A piezo mesh disc, 16 mm across and 0.8 mm thick, turns water into mist by vibrating near 110 kHz. It needs a mounting that seals it to a tank outlet yet lets it vibrate. Measured from the floor of the outlet's seat: the seat is 19 mm across one way and 20.3 mm the other, because its floor is square to the disc's axis but its wall follows the mould's slide, 20° off that axis. It has a corner radius of 0.5 mm, and a 10 mm water hole in its middle. A rigid guard closes down to 3.2 mm above the floor and presses only outside a 16 mm circle. The water's head is about 0.01 bar. The disc is pushed in by hand on the line, and the yearly quantity is 60,000.

The disc's rim has to float, and water must pass neither round the disc nor round its mounting. One ring of silicone, about 40 Shore A, does both. It is 19.4 mm across, so it grips the seat's wall where the seat is 19 mm wide, which holds it until the guard is on. The other way the leaning wall stands up to 1.1 mm clear, so the wall does not seal; the floor does. The ring is 3.6 mm thick, so the guard squeezes it by 0.4 mm. I estimate about 25 N for that. On the 109 mm² that bear on the floor this is 0.2 MPa, against 0.001 MPa of water.

Inside is a groove 16 mm across and 0.7 mm wide, a tenth tighter than the disc. Its two lips cover only the outer 1.2 mm of the rim and leave 13.6 mm free to vibrate and spray. They are soft enough for the disc to be pushed past one of them, and for the ring to strip off the core that forms the groove. One outer edge has a 0.7 mm chamfer, which clears the seat's corner radius.

CAD program (build123d, mm):

```python
"""Atomiser holder. Silicone of 40 Shore A, drawn unsqueezed: the atomiser's rim floats between two lips, and the guard presses with about 25 N.
The origin is the middle of the ring; its chamfered end, at z = -1.8, goes on the seat's floor."""

from build123d import *

WALL = 2
RIB_FILLET = WALL / 4
OUTLET_SEAT_D = 19
PIEZO_D = 16
PIEZO_T = 0.8
HOLDER_L = 3.6
HOLDER_LIP = 1.2
HOLDER_GRIP = 0.2

with BuildPart() as holder:
    Cylinder(OUTLET_SEAT_D / 2 + HOLDER_GRIP, HOLDER_L)
    chamfer(holder.edges().sort_by(Axis.Z)[0], HOLDER_GRIP + RIB_FILLET)
    Cylinder(PIEZO_D / 2, PIEZO_T - 0.1, mode=Mode.SUBTRACT)
    Hole(PIEZO_D / 2 - HOLDER_LIP)

result = holder.part
```
